Body of a pneumatic three-jaw gripper. Datum: axis and underside, z up.
- Jaws at 30°, 150°, 270°: feet 22.92 × 8.92, necks 12 wide, soles at z 25.5, 8 mm travel; each takes 517 N, 28 mm above mid-foot.
- Wedge: three 7.2 mm arms, radius 18, down to z 22.9; 12 mm rod in a 12 × 14 × 10 bush, with an 11.8 × 1.5 O-ring above it.
- Piston: 55 bore, seal between z 4.4 and 16.7; 27 mm hub stops at z 7.5.
- Springs: bores 36 and 27.6, seats at z 20 and 18.5.
- Robot: M8 or M6 at 90°, 210°, 330°, radius 35; 5 mm dowels at 60°, 240°.
- Base cover: 55.94 spigot, 2 high; six M4, radius 34.5, 15° either side of jaws; 5 mm dowels at 0°, 185°, radius 35.
- Top: three M3, radius 10.75; 8 mm star pins, radius 19.5, at the robot screws' angles.
- Air: M5 side ports; passages to the base cover's ports, radius 33.4, at 314° (opens) and 346° (closes); 8 bar proof.
- Switch bracket under each jaw.
- 1,000 yearly.

The housing is at once a cylinder, a jaw guide and a mount, so I cut it from one 7075 bar: turned, milled, then hard anodised for the sliding jaws.

- The body is 80 across and 41 high. The T-slots, 23 × 9 under a 12.4 neck, keep lips 6.5 thick over the feet. They meet in a 16 mm well, where the cutter can run out.
- The wall between cylinder and slots is 5.5 thick, and 2.5 at its thinnest under the wedge's pocket.
- A boss and a collar hang from that wall. They centre the springs, hold the bush and stop the piston. Cylinder and bush seat are bored in one chucking.
- Recesses 11 wide, open outward, take M6 heads from above. The 6.8 cores of the M8 threads let those screws through.
- The closing air enters the cylinder at z 17.4 or higher, above the seal's travel. The opening air enters by a notch in the mouth.
- Three bevelled facets lie over the recesses.

The model, in CadQuery:

```python
"""Housing."""

import math
import cadquery as cq

JAWS = (270, 30, 150)                           # directions of the jaws
SECTORS = tuple(a + 60 for a in JAWS)           # directions of the facets and mounting holes
EDGE, THREAD_EDGE = 0.3, 0.2                    # broken edges, and the mouths of threads
LEAD = 0.5                                      # lead-in chamfers
CORE = {2.5: 2.05, 3: 2.5, 4: 3.3, 5: 4.2, 6: 5, 8: 6.8}        # their tap drills
BODY_D, BODY_H, BODY_BEVEL = 80, 41, 0.4
FACET_R, FACET_ANGLE = 29.7, math.degrees(math.atan(math.sqrt(1 / 2)))  # square to each other, like the corner of a cube
NECK_SLOT, FOOT_SLOT, FOOT_SLOT_H, SLOT_DEPTH, SLOT_EDGE = 12.4, 23, 9, 15.5, 0.2
SLOT_Z, LIP_H = BODY_H - SLOT_DEPTH, SLOT_DEPTH - FOOT_SLOT_H
LIP_BEVEL = 0.5                                 # clears the fillet of the jaw's neck
WELL_D = 16                                     # where the slots meet
POCKET_W, POCKET_R, POCKET_DEPTH = 10, 15.5, 3  # room for the wedge's arms
POCKET_Z = SLOT_Z - POCKET_DEPTH
BORE_D, BORE_H = 55, 20                         # cylinder, H8, fine-bored and polished to Ra 0.4
MOUTH_D, MOUTH_H, MOUTH_LEAD = 56, 2.6, 1.2     # takes the cover's spigot and leads the piston seal in
BOSS_D, BOSS_Z = 35.5, 18.5                     # centres the outer spring and seats the inner one
COLLAR_D, COLLAR_Z = 27, 7.5                    # hangs from the boss, centres the inner spring and holds the rod's bush
BUSH_BORE = 12
BUSH_D = 14
BUSH_L = 10
BUSH_TOP = COLLAR_Z + LEAD + BUSH_L
ROD_CLEAR = BUSH_BORE + 0.2                     # the rod touches only bush and seal
ROD_GROOVE_D, ROD_GROOVE_W, ROD_GROOVE_Z = 14.6, 2, 20          # squeezes the rod seal by 12 %
MOUNT_R, MOUNT_THREAD = 35, 8                   # robot flange, PCD 70: M8 from below or M6 from above
MOUNT_THREAD_DEPTH = 14
RECESS_W, RECESS_R, RECESS_Z = 11, 34.5, SLOT_Z
RECESS_BACK = RECESS_R - RECESS_W / 2
STAR_R, STAR_D, STAR_DEPTH = 19.5, 8, 18        # holes for the guide pins of a pressure star
STAR_THREAD, STAR_THREAD_Z = 5, 35              # clamps such a pin
STAR_SINK = 0.6                                 # how far its countersink runs on into the round back of the recess
SENSOR_SLOT_L, SENSOR_SLOT_W, SENSOR_SLOT_Z = 32, 5, 17         # seat for a switch bracket
SENSOR_SLOT_SHIFT = 1.5                         # anticlockwise from the jaw's middle
SENSOR_SLOT_R = 33                              # its floor
SENSOR_FLAT_R, SENSOR_FLAT_Z = 38.7, 3
SENSOR_THREAD, SENSOR_THREAD_Z = 4, 7
SENSOR_THREAD_DEPTH, SENSOR_DRILL_DEPTH = 6, 8
PORT_SPREAD = 16
PORT_A = (SECTORS[0] - PORT_SPREAD, 5)          # under the piston: opens
PORT_B = (SECTORS[0] + PORT_SPREAD, 18)         # over the piston: closes
PORTS = (PORT_A, PORT_B)
PORT_THREAD, PORT_FACE_D, PORT_FACE_R = 5, 9.3, 39.7            # ISO 16030 M5; the face is sunk less than a fitting's gasket is thick
PORT_THREAD_DEPTH, PORT_DRILL_DEPTH = 5, 8.3
PASSAGE_D, PASSAGE_R = 2.5, 33.4                # wide enough for a stroke in 0.08 s
NOTCH_D, NOTCH_W, NOTCH_Z = 16, 1.5, 1          # leads from passage A into the mouth, below the cylinder
NOTCH_R, NOTCH_ANGLE = 25.8, PORT_A[0] - 3      # its centre, turned away from the mounting thread
ENTRY_SHIFT, ENTRY_L = 0.7, 4.5                 # leads from port B into the cylinder, above the piston seal's travel
BASE_SCREWS = tuple(a + side * 15 for a in JAWS for side in (-1, 1))
BASE_SCREW = 4
BASE_SCREW_R = 34.5
BASE_THREAD_DEPTH, BASE_DRILL_DEPTH = 8.5, 11
DOWELS = (0, 185)                               # unevenly spaced, so that the cover goes on one way only
LOCATORS = (60, 240)                            # 5 H7 holes for the dowels of the robot's flange
DOWEL_D = 5
DOWEL_DEPTH = 7
DOWEL_PRESS = 0.02
DOWEL_PILOT, DOWEL_PILOT_DEPTH = 4.8, 8
LID_SCREW = 3
LID_SCREW_R = 10.75


def way(angle):
    """The level direction at that angle."""
    return cq.Vector(math.cos(math.radians(angle)), math.sin(math.radians(angle)), 0)


def polar(radius, angle, z=0):
    return way(angle) * radius + cq.Vector(0, 0, z)


def wall_plane(radius, angle, z):
    """A plane that faces away from the axis, with its y upward."""
    return cq.Plane(origin=polar(radius, angle, z), xDir=way(angle + 90), normal=way(angle))


def upside(radius, angle, z):
    """A plane that faces up."""
    return cq.Plane(origin=polar(radius, angle, z), xDir=way(angle), normal=(0, 0, 1))


def underside(radius, angle, z=0):
    """A plane that faces down."""
    return cq.Plane(origin=polar(radius, angle, z), xDir=way(angle), normal=(0, 0, -1))


def plain_hole(plane, diameter, depth):
    """A cutter that goes down from the plane."""
    return cq.Workplane(plane).circle(diameter / 2).extrude(-depth)


def sunk_hole(plane, diameter, mouth_diameter, depth):
    """A cutter for a hole with a 90 degree countersink."""
    cone = cq.Solid.makeCone(mouth_diameter / 2, 0, mouth_diameter / 2, plane.origin, plane.zDir * -1)
    return plain_hole(plane, diameter, depth).union(cq.Workplane(obj=cone))


def tapped_hole(plane, size, thread_depth, drill_depth):
    """A cutter for a blind thread with a chamfered mouth."""
    thread = sunk_hole(plane, size, size + 2 * THREAD_EDGE, thread_depth)
    return thread.union(plain_hole(plane, CORE[size], drill_depth))


r, mouth, boss, collar, seat = BODY_D / 2, MOUTH_D / 2, BOSS_D / 2, COLLAR_D / 2, BUSH_D / 2

# round body with cylinder, spring boss, collar, the seat of the bush and the groove of the rod seal
housing = (
    cq.Workplane("XZ")
    .polyline([
        (mouth + EDGE, 0), (r - EDGE, 0), (r, EDGE), (r, BODY_H), (ROD_CLEAR / 2, BODY_H),
        (ROD_CLEAR / 2, ROD_GROOVE_Z + ROD_GROOVE_W / 2), (ROD_GROOVE_D / 2, ROD_GROOVE_Z + ROD_GROOVE_W / 2),
        (ROD_GROOVE_D / 2, ROD_GROOVE_Z - ROD_GROOVE_W / 2), (ROD_CLEAR / 2, ROD_GROOVE_Z - ROD_GROOVE_W / 2),
        (ROD_CLEAR / 2, BUSH_TOP), (seat, BUSH_TOP), (seat, COLLAR_Z + LEAD), (seat + LEAD, COLLAR_Z),
        (collar - LEAD, COLLAR_Z), (collar, COLLAR_Z + LEAD), (collar, BOSS_Z), (boss - LEAD, BOSS_Z),
        (boss, BOSS_Z + LEAD), (boss, BORE_H), (BORE_D / 2, BORE_H), (BORE_D / 2, MOUTH_H + MOUTH_LEAD),
        (mouth, MOUTH_H), (mouth, EDGE),
    ])
    .close()
    .revolve(360, (0, 0, 0), (0, 1, 0))
)

# three facets with their mounting recesses, bevelled all round
fall = (r + 1 - FACET_R) / math.tan(math.radians(FACET_ANGLE))
for a in SECTORS:
    housing = housing.cut(
        cq.Workplane(cq.Plane(origin=(0, 0, BODY_H), xDir=way(a), normal=way(a - 90)))
        .polyline([(FACET_R, 0), (r + 1, -fall), (r + 1, 0)])
        .close()
        .extrude(r, both=True)
    )
housing = housing.cut(
    cq.Workplane("XY", origin=(0, 0, RECESS_Z))
    .polarArray(RECESS_R + RECESS_W / 2, SECTORS[0], 360, 3)
    .slot2D(2 * RECESS_W, RECESS_W)
    .extrude(BODY_H)
)
housing = (
    housing.faces()
    .filter(lambda f: f.geomType() == "PLANE" and f.normalAt().z > 0.1 and f.Center().z > RECESS_Z + 1)
    .edges()
    .chamfer(BODY_BEVEL)
)

# T-slots
half = [
    (FOOT_SLOT / 2, 0), (FOOT_SLOT / 2, FOOT_SLOT_H), (NECK_SLOT / 2 + LIP_BEVEL, FOOT_SLOT_H),
    (NECK_SLOT / 2, FOOT_SLOT_H + LIP_BEVEL), (NECK_SLOT / 2, SLOT_DEPTH - SLOT_EDGE),
    (NECK_SLOT / 2 + SLOT_EDGE, SLOT_DEPTH),
]
for a in JAWS:
    housing = housing.cut(
        cq.Workplane(wall_plane(0, a, SLOT_Z))
        .polyline(half + [(-x, y) for x, y in reversed(half)])
        .close()
        .extrude(r + 1)
    )

# wedge room
housing = housing.cut(cq.Workplane("XY", origin=(0, 0, POCKET_Z)).circle(WELL_D / 2).extrude(BODY_H - POCKET_Z))
for a in JAWS:
    housing = housing.cut(
        cq.Workplane(upside(POCKET_R / 2, a, POCKET_Z))
        .slot2D(POCKET_R + POCKET_W, POCKET_W)
        .extrude(POCKET_DEPTH)
    )
housing = housing.cut(sunk_hole(upside(0, 0, POCKET_Z), ROD_CLEAR, ROD_CLEAR + 2 * EDGE, 1))

# mounting holes
for a in SECTORS:
    core = CORE[MOUNT_THREAD]
    housing = housing.cut(sunk_hole(upside(MOUNT_R, a, RECESS_Z), core, core + 2 * THREAD_EDGE, RECESS_Z))
    housing = housing.cut(plain_hole(underside(MOUNT_R, a), MOUNT_THREAD, MOUNT_THREAD_DEPTH))

# top face: star holes with their clamping threads, and the threads of the centre cover
for a in SECTORS:
    housing = housing.cut(sunk_hole(upside(STAR_R, a, BODY_H), STAR_D, STAR_D + 2 * THREAD_EDGE, STAR_DEPTH))
    housing = housing.cut(sunk_hole(upside(LID_SCREW_R, a, BODY_H), LID_SCREW, LID_SCREW + 2 * THREAD_EDGE, LIP_H + 1))
star_mouth = STAR_THREAD + 2 * (THREAD_EDGE + STAR_SINK)
for a in SECTORS:
    plane = wall_plane(RECESS_BACK + STAR_SINK, a, STAR_THREAD_Z)
    housing = housing.cut(
        sunk_hole(plane, STAR_THREAD, star_mouth, RECESS_BACK - STAR_R)
        .union(cq.Workplane(plane).circle(star_mouth / 2).extrude(RECESS_W / 2))
    )

# sensor seats
for a in JAWS:
    housing = housing.cut(
        cq.Workplane(wall_plane(SENSOR_SLOT_R, a, SENSOR_SLOT_Z))
        .center(SENSOR_SLOT_SHIFT, 0)
        .slot2D(SENSOR_SLOT_L, SENSOR_SLOT_W)
        .extrude(r)
    )
    housing = housing.cut(
        cq.Workplane(wall_plane(SENSOR_FLAT_R, a, SENSOR_FLAT_Z))
        .center(0, (SENSOR_SLOT_Z - SENSOR_FLAT_Z) / 2)
        .rect(SENSOR_SLOT_L, SENSOR_SLOT_Z - SENSOR_FLAT_Z)
        .extrude(r)
    )
    housing = housing.cut(
        tapped_hole(wall_plane(SENSOR_FLAT_R, a, SENSOR_THREAD_Z), SENSOR_THREAD, SENSOR_THREAD_DEPTH, SENSOR_DRILL_DEPTH)
    )

# air ports, their passages down to the base, and their ways into the cylinder
for a, z in PORTS:
    housing = housing.cut(plain_hole(wall_plane(r, a, z), PORT_FACE_D, r - PORT_FACE_R))
    housing = housing.cut(tapped_hole(wall_plane(PORT_FACE_R, a, z), PORT_THREAD, PORT_THREAD_DEPTH, PORT_DRILL_DEPTH))
    housing = housing.cut(plain_hole(underside(PASSAGE_R, a), PASSAGE_D, z))
housing = housing.cut(
    cq.Workplane(upside(NOTCH_R, NOTCH_ANGLE, NOTCH_Z)).circle(NOTCH_D / 2).extrude(NOTCH_W)
)
housing = housing.cut(
    plain_hole(wall_plane(PORT_FACE_R - PORT_DRILL_DEPTH, PORT_B[0], PORT_B[1] + ENTRY_SHIFT), PASSAGE_D, ENTRY_L)
)

# underside: threads of the base cover, tight holes for its dowels, and locating holes
for a in BASE_SCREWS:
    housing = housing.cut(tapped_hole(underside(BASE_SCREW_R, a), BASE_SCREW, BASE_THREAD_DEPTH, BASE_DRILL_DEPTH))
for angles, d in ((DOWELS, DOWEL_D - DOWEL_PRESS), (LOCATORS, DOWEL_D)):
    for a in angles:
        housing = housing.cut(sunk_hole(underside(MOUNT_R, a), d, DOWEL_D + 2 * EDGE, DOWEL_DEPTH))
        housing = housing.cut(plain_hole(underside(MOUNT_R, a), DOWEL_PILOT, DOWEL_PILOT_DEPTH))

result = housing
```
